- Foot of a sliding tailstock that presses an egg against a driven pad. Set by hand along a bed, then clamped.
- Datum: x = 0 at the end facing the egg, y = 0 on the slot's middle, z = 0 on the bed.
- The bed is flat, with a 6.6 slot through a 3.2 wall. The clamp's nut pulls on that wall from below.
- The clamp's M6 stud stands at x = -26.4, where its lever clears a knob above. Its cup is 15 across.
- An upright, 25.4 wide, stands against the x = 0 end. Its ledge rests on the base at z = 12.7.
- Two M4 screws hold it, at y = ±6.35 and z = 6.35, reaching 10.7 in.
- The egg pushes the upright back with up to 9.2 N, 46.5 above the bed.
- 400 a year, indoors.

The push tries to tip the base about its tail edge: 9.2 N x 46.5 mm = 430 N mm. At 39 mm long, the base leaves 12.6 mm between stud and edge, so 34 N of clamping holds it down. A cam clamp gives far more.

It is milled from 6061, with sole and keys cut in one set-up so that they agree. Two keys, 6.5 mm wide, lie ahead of and behind the stud and span 37 mm. Between the centres of their round ends they guide over 30.5 mm, so with 0.1 mm of play in the slot the base can turn by only 0.2 degrees. They are 2.8 mm deep, less than the wall, so the nut never meets them.

The upright's threads are tapped 12 mm deep. The tail corners are rounded to 5 mm for the hand that slides it.

CAD program (build123d, mm):

```python
"""Tail base. Underside on z = 0, head end at x = 0."""

from math import radians, tan
from build123d import *

M4 = (4, 0.7)
EDGE = 0.4  # broken edges
LEAD_IN = 0.3  # chamfer round the top
KEY_W, KEY_H = 6.5, 2.8  # keys that run in the bed's slot, whose flanks stay bare
TAIL_W, BASE_L, BASE_H, BASE_R = 25.4, 39, 12.7, 5
UPRIGHT_SCREWS = 12.7
BASE_TAP, BASE_DRILL = 12, 15
TAIL_STUD = 26.4  # from the base's head end; the lever swings past the knob when that is drawn back by up to 7.5, and the knob passes over the closed lever
BASE_KEYS = ((1.5, 22), (30.8, 38.5))
STUD_HOLE = 6.4


def row(count, pitch, middle=0):
    return [middle + (k - (count - 1) / 2) * pitch for k in range(count)]


UPRIGHT_HOLES = [(x, BASE_H / 2) for x in row(2, UPRIGHT_SCREWS)]


def outline(*corners):
    """A sketch through corners (x, y, radius)."""
    with BuildSketch(mode=Mode.PRIVATE) as sketch:
        Polygon(*[c[:2] for c in corners], align=None)
        for x, y, radius in corners:
            if radius:
                fillet(sketch.vertices().sort_by_distance((x, y, 0))[0], radius)
    return sketch.sketch


def slot(start, end, width):
    """A round-ended slot between two centres."""
    with BuildSketch(mode=Mode.PRIVATE) as sketch:
        SlotCenterPoint(((start[0] + end[0]) / 2, (start[1] + end[1]) / 2), end, width)
    return sketch.sketch


def drilled(thread, tapped, deep):
    """A blind tapped hole going down from z = 0, with the drill's point."""
    major, core = thread[0] / 2, (thread[0] - thread[1]) / 2
    with BuildPart(mode=Mode.PRIVATE) as hole:
        with BuildSketch(Plane.XZ):
            Polygon((0, 0), (0, -deep - core * tan(radians(31))), (core, -deep), (core, -tapped), (major, -tapped), (major, 0), align=None)
        revolve()
    return hole.part


half = TAIL_W / 2
with BuildPart() as base:
    extrude(outline((0, -half, 0), (0, half, 0), (-BASE_L, half, BASE_R), (-BASE_L, -half, BASE_R)), BASE_H)
    chamfer(base.faces().sort_by(Axis.Z)[-1].edges(), LEAD_IN)
    with BuildSketch():
        for near, far in BASE_KEYS:
            add(slot((-near - KEY_W / 2, 0), (-far + KEY_W / 2, 0), KEY_W))
    extrude(amount=-KEY_H)
    chamfer(base.edges().group_by(Axis.Z)[0], EDGE)
    with Locations((-TAIL_STUD, 0, BASE_H)):
        Hole(STUD_HOLE / 2)
    with Locations(*[Location((0, y, z), (0, 90, 0)) for y, z in UPRIGHT_HOLES]):
        add(drilled(M4, BASE_TAP, BASE_DRILL), mode=Mode.SUBTRACT)

result = base.part
```
